- Keeps walls off one rotor of a 47 g toy quadcopter; four to a craft, 800,000 a year.
- Datum: motor axis, x outward along the arm, z up from the body's seam; mm.
- The blades sweep a radius of 27.5. Their underside stays above z 8.3, and above z 9.2 outside radius 22.
- It mounts on the motor's cup from below: a round 9.4 across at z −9.1, widening to 9.5 at a shoulder at z −4.7. A wire channel 3.9 wide stands out from the cup to x −5.8.
- A 1.4 screw enters the arm from below at x −10.6; the seat there is at z −4.7.
- Flat walls come from any direction within 46 degrees of x. Bump: 1 m/s, level, with the rotor still turning.
- Stay within 39 of the axis.

At 1 m/s the craft brings 0.5 × 0.047 × 1² = 0.024 J, which the guard has to take by bending. I choose injection-moulded PP, which flexes without cracking and is light.

The rail is an arc of ±53 degrees, a little more than the walls ask. Its outer face is at 29.6 mm, 2.1 beyond the blade tips, and it ends in 3.2 mm balls. Two slotted struts carry it, passing about 3.1 mm under the blades. The rail stands well above its mount, so a push inward also tips it up toward them. The struts are therefore 6 mm deep near the root and 2.4 at the rail, and the rail's top lies low, at z 6.9. With the rail, its balls and the struts' outer ends 1 mm higher, the gap would be only 2.1 mm, and I estimate that a hit on a strut would close it at about 0.8 m/s, short of the target. The gap of 3.1 mm closes at about 0.8 × 3.1 / 2.1 = 1.2 m/s; to be tested.

A collar 4.4 mm high slides on the cup with 0.05 mm free all round. Its slot for the wire channel stops it turning, and the screw clamps a 1.5 mm tongue to the arm.

The part in CadQuery (millimetres):

```python
"""Guard."""

import math
import cadquery as cq

MOTOR_X, MOTOR_Y = 45.5, 44.5
REACH = math.hypot(MOTOR_X, MOTOR_Y)
WALL = 0.95
DRAFT = 0.7
LEAD_IN = 0.3
PLAY = 0.2
CUP_SHOULDER = -4.7
CUP_R = 4.7
COLLAR_H, TONGUE_W, TONGUE_T = 4.4, 4, 1.5  # the guard's collar, and its tongue under the arm
SEAT_TAPER = COLLAR_H * math.tan(math.radians(DRAFT))
CHANNEL_W, CHANNEL_OUT = 1.7, 4.7  # the leads' way up beside the can
RAIL_R, RAIL_W, RAIL_TOP, RAIL_Z, RAIL_SPAN = 28.7, 1.8, 6.9, 5.8, 53  # low, so that a bump doesn't tip the rail into the blades
RAIL_ROWS = [(0, 1.8), (15, 1.9), (32, 3.2), (43, 2.6), (RAIL_SPAN, 1.8)]  # angle, and depth: deepest where a strut meets it
BALL_D, BALL_R = 3.2, 28.4
STRUT_BLEND, WEB_OUT = 1.7, 11.2
STRUT_OUTER, STRUT_INNER = ((3, 4.2), 24.8), ((WEB_OUT, 2.9), 32.5)  # a point of each edge, and its angle
STRUT_SLOT = ((8.4, 4.3), 2.3, (17.9, 9.3), 1.1)  # centre and width of each end
EJECTOR_MARKS, EJECTOR_D = [(19.6, 10.4), (6.6, 3.2)], 2
STRUT_ROWS = [(6, CUP_SHOULDER - COLLAR_H / 2, COLLAR_H), (9, -3.5, 6), (19, 3.4, 4.6), (26, RAIL_TOP - 1.3, 2.4)]
STRUT_BEND = 2
WEB_POCKET_X, WEB_POCKET_L, WEB_POCKET_W = 8.2, 3.6, 4  # cores the web out from below
CLEAR_D = 1.7
GUARD_SCREW = 53


def post(x, y, d, start, end, draft=DRAFT):
    """An upright round of diameter d at z = start, which widens by its draft on the way to z = end."""
    way = math.copysign(1, end - start)
    height = abs(end - start)
    return cq.Solid.makeCone(d / 2, d / 2 + height * math.tan(math.radians(draft)), height, cq.Vector(x, y, start), cq.Vector(0, 0, way))


def turned(profile, x=0):
    """A solid of revolution about the upright through x; the profile's points are (radius, z)."""
    return cq.Workplane("XZ", origin=(x, 0, 0)).polyline(profile).close().revolve(360, (0, 0, 0), (0, 1, 0))


def rounded(wire, radius, where=lambda v: True):
    """A flat closed wire with the chosen corners rounded."""
    face = cq.Face.makeFromWires(wire)
    return face.fillet2D(radius, [v for v in face.Vertices() if where(v)]).outerWire()


def rounded_rectangle(x, y, length, width, radius):
    """The outline of a rectangle about (x, y), with round corners."""
    corners = [(x + i * length / 2, y + j * width / 2, 0) for i, j in ((-1, -1), (1, -1), (1, 1), (-1, 1))]
    return rounded(cq.Wire.makePolygon(corners, close=True), radius)


def drafted(outline, top, depth, draft):
    """The outline carried down from z = top; it widens by its draft on the way."""
    foot = outline.offset2D(depth * math.tan(math.radians(draft)), "intersection")[0]
    return cq.Solid.makeLoft([outline.translate(cq.Vector(0, 0, top)), foot.translate(cq.Vector(0, 0, top - depth))], True)


def channel(grow, top, depth):
    """The wire channel beside a motor, about the motor's axis."""
    return (
        cq.Workplane("XY", origin=(-(CHANNEL_OUT + 1.5) / 2, 0, top - depth))
        .box(CHANNEL_OUT - 1.5 + 2 * grow, CHANNEL_W + 2 * grow, depth, centered=(True, True, False))
        .edges("|Z")
        .fillet(0.4 + grow)
    )


def guard_dish(low, high):
    """The struts' sheet, which rises and thins from the collar to the rail; low and high are parts of its depth, from its middle."""
    line = [(0, *STRUT_ROWS[0][1:]), *STRUT_ROWS, (2 * RAIL_R, *STRUT_ROWS[-1][1:])]
    points = [(r, 0, z + low * depth) for r, z, depth in line] + [(r, 0, z + high * depth) for r, z, depth in line[::-1]]
    section = rounded(cq.Wire.makePolygon(points, close=True), STRUT_BEND, lambda v: 1 < v.X < RAIL_R)
    dish = cq.Workplane("XZ").add(section).toPending().revolve(360, (0, 0, 0), (0, 1, 0))
    return dish.rotate((0, 0, 0), (0, 0, 1), 180)


def guard_pocket():
    outline = rounded_rectangle(WEB_POCKET_X, 0, WEB_POCKET_L, WEB_POCKET_W, 1)
    return cq.Workplane(obj=drafted(outline, 0, 10, DRAFT)).intersect(guard_dish(-1, 0.28))


def ray(start, angle, length):
    return start[0] + length * math.cos(math.radians(angle)), start[1] + length * math.sin(math.radians(angle))


def ray_to_circle(start, angle, radius):
    """Where a ray from inside a circle about the origin meets it."""
    along = start[0] * math.cos(math.radians(angle)) + start[1] * math.sin(math.radians(angle))
    return ray(start, angle, math.sqrt(along**2 + radius**2 - start[0] ** 2 - start[1] ** 2) - along)


both = lambda points: [*points, *((x, -y) for x, y in points[::-1])]
rail_inside, bore = RAIL_R - RAIL_W / 2 + 0.15, CUP_R + PLAY / 4
blended = lambda v: 10 < math.hypot(v.X, v.Y) < rail_inside + 0.01 and abs(v.Y) < 16

# the struts' outline, with a strip of the rail
outer_x, outer_y = ray_to_circle(*STRUT_OUTER, rail_inside)
plan = (
    cq.Workplane("XY")
    .moveTo(0, -2)
    .lineTo(STRUT_OUTER[0][0], -STRUT_OUTER[0][1])
    .lineTo(outer_x, -outer_y)
    .threePointArc(ray((0, 0), -36, rail_inside), ray((0, 0), -42, rail_inside))
    .lineTo(*ray((0, 0), -42, RAIL_R))
    .threePointArc((RAIL_R, 0), ray((0, 0), 42, RAIL_R))
    .lineTo(*ray((0, 0), 42, rail_inside))
    .threePointArc(ray((0, 0), 36, rail_inside), (outer_x, outer_y))
    .lineTo(*STRUT_OUTER[0])
    .lineTo(0, 2)
    .close()
    .val()
)
# the window between the struts
inner_x, inner_y = ray_to_circle(*STRUT_INNER, rail_inside)
window = (
    cq.Workplane("XY")
    .moveTo(STRUT_INNER[0][0], -STRUT_INNER[0][1])
    .lineTo(inner_x, -inner_y)
    .threePointArc((rail_inside, 0), (inner_x, inner_y))
    .lineTo(*STRUT_INNER[0])
    .close()
    .val()
)
(wide_at, wide, narrow_at, narrow) = STRUT_SLOT
slot_angle = math.degrees(math.atan2(narrow_at[1] - wide_at[1], narrow_at[0] - wide_at[0]))
slot_corners = [
    (*ray(at, slot_angle + turn, width / 2), 0)
    for at, width, turn in ((wide_at, wide, -90), (narrow_at, narrow, -90), (narrow_at, narrow, 90), (wide_at, wide, 90))
]
strut_depth = RAIL_TOP - CUP_SHOULDER + COLLAR_H + 0.5
slot = drafted(rounded(cq.Wire.makePolygon(slot_corners, close=True), 0.45), RAIL_TOP, strut_depth, -DRAFT)

marks = (
    cq.Workplane("XY")
    .pushPoints(both(EJECTOR_MARKS))
    .circle(EJECTOR_D / 2)
    .extrude(10, both=True)
    .intersect(guard_dish(0.47, 0.7))
)

rail = cq.Solid.makeLoft(
    [
        rounded_rectangle(RAIL_R, RAIL_TOP - depth / 2, RAIL_W, depth, 0.6)
        .rotate(cq.Vector(0, 0, 0), cq.Vector(1, 0, 0), 90)
        .rotate(cq.Vector(0, 0, 0), cq.Vector(0, 0, 1), angle)
        for angle, depth in sorted({(way * angle, depth) for angle, depth in RAIL_ROWS for way in (-1, 1)})
    ]
)
balls = (
    cq.Workplane("XY", origin=(0, 0, RAIL_Z))
    .pushPoints([ray((0, 0), way * RAIL_SPAN, BALL_R) for way in (-1, 1)])
    .sphere(BALL_D / 2)
)

guard = (
    cq.Workplane(obj=drafted(rounded(plan, STRUT_BLEND, blended), RAIL_TOP, strut_depth, DRAFT))
    .cut(cq.Workplane(obj=drafted(rounded(window, STRUT_BLEND, blended), RAIL_TOP, strut_depth, -DRAFT)))
    .cut(cq.Workplane(obj=slot))
    .cut(cq.Workplane(obj=slot.mirror("XZ")))
    .intersect(guard_dish(-0.5, 0.5))
    .cut(marks)
    .cut(guard_pocket())
    .union(cq.Workplane(obj=rail))
    .union(balls)
)

# collar: it slides on the motor cup, keyed by the wire channel, and its tongue lies under the arm's screw
eye = (GUARD_SCREW - REACH, 0)
tongue = (
    cq.Workplane("XY", origin=(0, 0, CUP_SHOULDER))
    .moveTo(eye[0] / 2, 0)
    .slot2D(abs(eye[0]) + TONGUE_W, TONGUE_W)
    .moveTo(*eye)
    .circle(CLEAR_D / 2)
    .extrude(-TONGUE_T)
)
guard = (
    guard.union(cq.Workplane(obj=post(0, 0, 2 * (bore + WALL), CUP_SHOULDER, CUP_SHOULDER - COLLAR_H)))
    .union(channel(2 * WALL + 0.2, CUP_SHOULDER, COLLAR_H))
    .union(tongue)
    .cut(turned([(0, CUP_SHOULDER - COLLAR_H), (bore, CUP_SHOULDER - COLLAR_H), (bore + SEAT_TAPER, CUP_SHOULDER - LEAD_IN), (bore + 0.2, CUP_SHOULDER), (0, CUP_SHOULDER)]))
    .cut(channel(WALL + 0.25, 0, 10))
)

result = guard
```
